The rear of a robot's bridge needs a cover that hides the beam and carries small air and cable fittings. 200 a year.

Datum: centre of the cover's rear face; x right, z up, mm.
- Columns stand at x ±170. The beam and its end blocks are 94.4 high, with M3 threads in their top and bottom edges at x ±51, 45 forward, and x ±164, 34 forward.
- A moving plate sweeps the full width from 77 forward.
- A motor, 56.4 square at (-127, -11), stands 17 out behind. Its lead turns as far as x -75 and up to z 28.
- The motor's own cover is fixed at x -53.5, z -31 and 21, and on its other side to the left column.
- A 120 g air valve: M3 at (14, -2) and (52, -20). An M16 conduit gland at (-9, -5). A hose grommet for a 16 hole at (88, 30).

Our brake folds facing walls to four fifths of their spacing. No structural load.

A channel covers the back, top and bottom in one piece. It is laser cut from 1.5 mm DC01, folded twice and powder coated.

It is 339 mm wide, which leaves 0.5 mm to each column, and 98 mm high outside. The inside is then 95 mm, or 0.3 mm clear of the beam above and below for powder and bend scatter. The flanges are 72 mm deep. They pass the furthest screw row by 27 mm, stay 5 mm behind the moving plate, and are within the brake's limit at 0.73 of the height.

An 88 x 72 mm window lets the motor through and leaves its connector side room for the lead.

Sheet this thin holds no useful thread, so the motor cover and air valve screw into M3 clinch nuts in 4.2 mm holes. The gland has a 16.3 mm hole and a nut behind. All eight fixing screws enter from above and below, so the cover draws off to the rear once the motor's cover is off.

CAD program (CadQuery, mm):

```python
"""Bridge back."""

import cadquery as cq

SIDES = (-1, 1)
CLEARANCE = {3: 3.4, 4: 4.5, 5: 5.5, 6: 6.6}
CLINCH_HOLE = {3: 4.2, 6: 8.7}
BASE_X = 170
SKIN = 1.5
PLATE_T = 12  # the beam's thickness
COLUMN_Y = (70, 160)
BRIDGE_TOP, BRIDGE_H = 615, 98
BRIDGE_MID = BRIDGE_TOP - BRIDGE_H / 2
END_T = 12
END_X = BASE_X - END_T
BEAM_FACE = 109
BEAM_MID = BEAM_FACE + PLATE_T / 2
BACK_COVER_LIP = 88
BEAM_EDGE_SCREWS = [(s * 51, BEAM_MID) for s in SIDES]
END_EDGE_SCREW_Y = 126
MOTOR_BOX_X = (-167, -68)
MOTOR_BOX_SCREWS = [(x, z) for x in (MOTOR_BOX_X[0] - 14.5, MOTOR_BOX_X[1] + 14.5) for z in (535, 587)]
MOTOR_WINDOW = (-160, -72, 525, 597)
BRIDGE_GLAND, GLAND_D = (-9, 561), 16
BRIDGE_GROMMET, GROMMET_HOLE = (88, 596), 16
SOLENOID_HOLES = [(-9, -19), (9, 19)]
GLUE_SOLENOID = (33, 555)  # x, z; the solenoid's own x points down

BACK_COVER_NUTS = MOTOR_BOX_SCREWS[2:] + [(GLUE_SOLENOID[0] + y, GLUE_SOLENOID[1] - x) for x, y in SOLENOID_HOLES]
BACK_COVER_SCREWS = BEAM_EDGE_SCREWS + [(s * (END_X + END_T / 2), END_EDGE_SCREW_Y) for s in SIDES]


def drill(points, d):
    """Holes through the upright sheet, at the machine's x and z."""
    return (
        cq.Workplane("XZ")
        .pushPoints([(x, z - BRIDGE_MID) for x, z in points])
        .circle(d / 2)
        .extrude(SKIN)
    )


def make_bridge_back():
    back, depth = COLUMN_Y[1], COLUMN_Y[1] - BACK_COVER_LIP
    width = 2 * (BASE_X - 0.5)

    # a sheet with its top and bottom walls folded forward
    inside = (
        cq.Workplane("XY")
        .box(width, depth - SKIN, BRIDGE_H - 2 * SKIN)
        .edges("|X and >Y")
        .fillet(SKIN)
        .translate((0, -(depth + SKIN) / 2, 0))
    )
    part = (
        cq.Workplane("XY")
        .box(width, depth, BRIDGE_H)
        .edges("|X and >Y")
        .fillet(2 * SKIN)
        .translate((0, -depth / 2, 0))
        .cut(inside)
    )

    screws = (
        cq.Workplane("XY", origin=(0, 0, -BRIDGE_H / 2))
        .pushPoints([(x, y - back) for x, y in BACK_COVER_SCREWS])
        .circle(CLEARANCE[3] / 2)
        .extrude(BRIDGE_H)
    )

    x0, x1, z0, z1 = MOTOR_WINDOW
    window = (
        cq.Workplane("XZ")
        .center((x0 + x1) / 2, (z0 + z1) / 2 - BRIDGE_MID)
        .rect(x1 - x0, z1 - z0)
        .extrude(SKIN)
        .edges("|Y")
        .fillet(2)
    )

    return (
        part.cut(screws)
        .cut(window)
        .cut(drill(BACK_COVER_NUTS, CLINCH_HOLE[3]))
        .cut(drill([BRIDGE_GLAND], GLAND_D + 0.3))
        .cut(drill([BRIDGE_GROMMET], GROMMET_HOLE))
    )


result = make_bridge_back()
```
